In a drone's three-axis camera mount, one bracket hangs from the yaw motor and carries the roll motor behind the camera.

Datum: the point where the camera's roll and pitch axes meet, with x rearward, y up and z sideways, in mm. The camera's housing reaches from z = −58 to 40.
- Yaw motor above: its turning face is at y = 92, facing down, with its axis upright at x = 12.
- Roll motor: its fixed face is at x = 94, facing rearward, with its axis along x at y = 0, z = 0.
- Both faces: 44 across, four M2.5 on a 25 circle, pilot 16 × 2, hollow 8 mm shaft. The roll motor also has a lead socket 12.5 above its axis.
- A 3 mm stop pin is pressed in beside each motor, 25.5 from its axis: at x = 30, z = −18 for yaw, and at y = −18, z = −18 for roll.
- Ten thin leads come down the yaw shaft. Eight go on through the roll shaft and two to the roll motor's socket, all protected from rain and snagging.
- The rolled camera sweeps up to y = 75.
- It carries 0.6 kg, at twice its weight in a landing.
- 120 a year.

The two motor faces must stay square to each other, so I mill the bracket from one block of 6061 instead of joining two plates.

It is an L, 20 mm wide and 14 mm thick, with a round cup at each end. Landing bends it by 2 × 0.6 × 9.81 × 0.094 = 1.1 N·m. With 1.5 mm walls that is about 3 MPa, so stiffness and milling set the walls, not strength.

The leads lie in a channel milled from one side, with a recess 1 mm deep for a bonded cover. A window joins the channel to each cup, so no lead runs outside.

Each cup is 14 mm deep with a 2.5 mm floor, through which the motor is screwed. Its 38 mm bore gives a driver access and takes a sealed cap. The upper cup ends at y = 78, which leaves 3 mm above the camera's sweep for that cap.

Small ears on the cups hold the stop pins in reamed 2.98 mm holes. The motor seats are masked when the part is anodised.

CAD program (CadQuery, mm):

```python
"""Yaw arm."""

import math
import cadquery as cq

CLEAR = {2.2: 2.5, 2.5: 2.9, 2.9: 3.2, 3: 3.4, 4: 4.5}
LEAD_IN = 0.5
DOWEL_HOLE = 2.98
PILOT_PLAY = 0.1
YAW_SET = 12  # the head hangs so far ahead of the yaw axis, against the roll motor's weight
DRIVE_D = 44
DRIVE_H = 22
DRIVE_PCD = 25
DRIVE_PILOT = (16, 2)
CUP_H = 14
CUP_BORE = 38
CUP_FLOOR = 2.5
LINK_W, LINK_WALL, LINK_BEND, LINK_BLEND, LINK_COVER, LINK_REBATE = 20, 1.5, 14, 4.5, 1, 22.3
LINK_WINDOW = (18, 6, 16.7, 3)  # from cup to channel: diameter, height, centre off the axis, and off the motor's face
STOP_R = 25.5
STOP_EAR = 8
STOP_PINS = ((-45, 21), (-135, 25), (-45, 21))  # yaw, roll, pitch: angle on the cup, and how far the pin stands out
ROLL_FACE, YAW_FACE = 72, 92
LEAD_HOLE = 5  # over each stator's socket

x, end, y = ROLL_FACE + DRIVE_H, YAW_SET, YAW_FACE
top = LINK_W / 2 - LINK_COVER
window, high, off_axis, off_face = LINK_WINDOW


def on_stop_circle(angle):
    a = math.radians(angle)
    return STOP_R * math.cos(a), STOP_R * math.sin(a)


def link_band(wall, start, z):
    """The elbow in plan, a wall inside its faces, from so far off each motor's axis."""
    bend_x, bend_y = x - LINK_BEND, y - CUP_H - LINK_BEND
    return (
        cq.Workplane("XY", origin=(0, 0, z))
        .moveTo(x + wall, start)
        .lineTo(x + CUP_H - wall, start)
        .lineTo(x + CUP_H - wall, bend_y)
        .tangentArcPoint((bend_x, y - wall), relative=False)
        .lineTo(end + start, y - wall)
        .lineTo(end + start, y - CUP_H + wall)
        .lineTo(bend_x, y - CUP_H + wall)
        .tangentArcPoint((x + wall, bend_y), relative=False)
        .close()
    )


def cup_plan(ear):
    """A cup with its ear and the start of the elbow, all blended."""
    length = STOP_R + 2 * LINK_BLEND
    return (
        cq.Sketch()
        .circle(DRIVE_D / 2 + LINK_BLEND)
        .push([(length / 2, 0)])
        .rect(length, LINK_W + 2 * LINK_BLEND)
        .push([on_stop_circle(ear)])
        .circle(STOP_EAR / 2 + LINK_BLEND)
        .reset()
        .clean()
        .wires()
        .offset(-LINK_BLEND, mode="i")
        .reset()
    )


# The stator's and the rotor's: z runs from the motor's face to the mouth, and x toward the bend.
stator = cq.Plane(origin=(x, 0, 0), xDir=(0, 1, 0), normal=(1, 0, 0))
rotor = cq.Plane(origin=(end, y, 0), xDir=(1, 0, 0), normal=(0, -1, 0))
cups = ((stator, STOP_PINS[1][0]), (rotor, STOP_PINS[0][0]))

part = link_band(0, 0, -LINK_W / 2).extrude(LINK_W)
for cup, pin in cups:
    part = part.union(cq.Workplane(cup).placeSketch(cup_plan(pin)).extrude(CUP_H))

rebate = cq.Workplane("XY", origin=(end + LINK_REBATE, LINK_REBATE, top)).box(
    x + CUP_H - end - LINK_REBATE, y - LINK_REBATE, LINK_W - top, centered=False
)
floor = LINK_WALL - LINK_W / 2
channel = (
    link_band(LINK_WALL, LINK_REBATE + 1, floor)
    .extrude(top - floor)
    .faces("<X or <Y")
    .edges("|Z")
    .fillet(LINK_BLEND)
)
part = part.cut(rebate).cut(channel)

for cup, pin in cups:
    face = cq.Workplane(cup)
    lead_in = cq.Solid.makeCone(
        CUP_BORE / 2 + LEAD_IN, CUP_BORE / 2, LEAD_IN, cup.toWorldCoords((0, 0, CUP_H)), cup.zDir * -1
    )
    part = (
        part.cut(face.workplane(offset=CUP_FLOOR).circle(CUP_BORE / 2).extrude(CUP_H - CUP_FLOOR))
        .cut(cq.Workplane(obj=lead_in))
        # A gimbal motor's face: 4 M2.5 on a 25 circle, pilot 16.
        .cut(cq.Workplane(cup).polarArray(DRIVE_PCD / 2, 45, 360, 4).circle(CLEAR[2.5] / 2).extrude(CUP_FLOOR))
        .cut(cq.Workplane(cup).circle((DRIVE_PILOT[0] + PILOT_PLAY) / 2).extrude(CUP_FLOOR))
        .cut(cq.Workplane(cup).workplane(offset=off_face).center(off_axis, 0).circle(window / 2).extrude(high))
        .cut(cq.Workplane(cup).pushPoints([on_stop_circle(pin)]).circle(DOWEL_HOLE / 2).extrude(CUP_H))
    )

part = part.cut(cq.Workplane(stator).center(DRIVE_PCD / 2, 0).circle(LEAD_HOLE / 2).extrude(CUP_FLOOR))

result = part
```
